- Cuts through the insulation of one network wire and grips its copper for good; eight serve each cable, 3,840,000 a year.
- Datum: top of the circuit board, contact's centre (mm).
- Wire: copper 0.4 to 0.64, 0.9 to 1.6 over the insulation, pushed down from above. It comes to rest on a plastic floor at z 7.4 and crosses the contact at 45°.
- Plastic block: seat 3.9 x 0.55, from z 0.6 to 1.4; above it a pocket 4 x 1.3; below it a hole of 1.0 down to the board. The block's teeth end at z 11.
- Board: 1.6 thick, hole 1.2, soldered.
- The wire forces the contact open by 0.2 to 0.3 a side, and stays in for years at -10 to +60 °C.
- Rated current 1 A.

A joint that must stay tight for years needs a spring that doesn't relax much, and millions of pieces call for the simplest shape. So it is a flat blank of phosphor bronze, 0.45 mm thick and tinned, with no bends.

Two arms stand either side of a 0.36 mm slot, narrower than the thinnest copper. The slot widens over the top 0.9 mm to lead the wire in. The arms taper from a foot 3.8 mm wide to 2.2 mm at z 9.6, which spreads the bending, and the slot ends in a round eye of 0.7 mm instead of a sharp corner.

I estimate 4 to 7 N on the wire. The wire lies at 45°, so 7 N pushes each arm with 5 N along the sheet and 5 N across it, 5.9 mm above the eye. Along the sheet, bending gives 5 x 5.9 x 6 / (0.45 x 1.55²) = 160 MPa; across it, 5 x 5.9 x 6 / (1.55 x 0.45²) = 560 MPa. That is about 720 MPa at the eye's edge, and even spring-hard phosphor bronze yields at some 550 to 650 MPa. So the arms take some set there, and the grip that is left has to be tested. On the thickest copper the edge yields locally.

The foot rests in the seat, barbs 1.2 mm wide hold in the 1 mm hole, and the tail passes 1.2 mm through the board.

The part in CadQuery (millimetres):

```python
"""Fork contact."""

import cadquery as cq

BLOCK_FLOOR = 0.6
FORK_T = 0.45
FORK_W = 3.8
FORK_TIP_W = 2.2
FORK_TOP = 9.6
FORK_SLOT, FORK_ROOT, FORK_EYE = 0.36, 2.1, 0.7  # each arm springs 0.2 to 0.3 aside, with 4 to 7 N
FORK_TAIL_W, FORK_TAIL_L, FORK_BARB_W = 0.9, 2.8, 1.2  # the barbs bite into the seat's hole
FORK = [(FORK_TAIL_W / 2 - 0.2, -FORK_TAIL_L), (FORK_TAIL_W / 2, 0.6 - FORK_TAIL_L), (FORK_TAIL_W / 2, 0), (FORK_BARB_W / 2, BLOCK_FLOOR / 2),
        (FORK_BARB_W / 2, BLOCK_FLOOR), (FORK_W / 2, BLOCK_FLOOR), (FORK_W / 2, FORK_ROOT), (FORK_TIP_W / 2, FORK_TOP),
        (FORK_TIP_W / 2 - 0.2, FORK_TOP), (FORK_SLOT / 2, FORK_TOP - 0.9), (FORK_SLOT / 2, FORK_ROOT)]
FORK += [(-x, z) for x, z in FORK[::-1]]

eye = cq.Workplane("XZ").moveTo(0, FORK_ROOT).circle(FORK_EYE / 2).extrude(FORK_T, both=True)
fork = cq.Workplane("XZ").polyline(FORK).close().extrude(FORK_T / 2, both=True).cut(eye)

result = fork
```
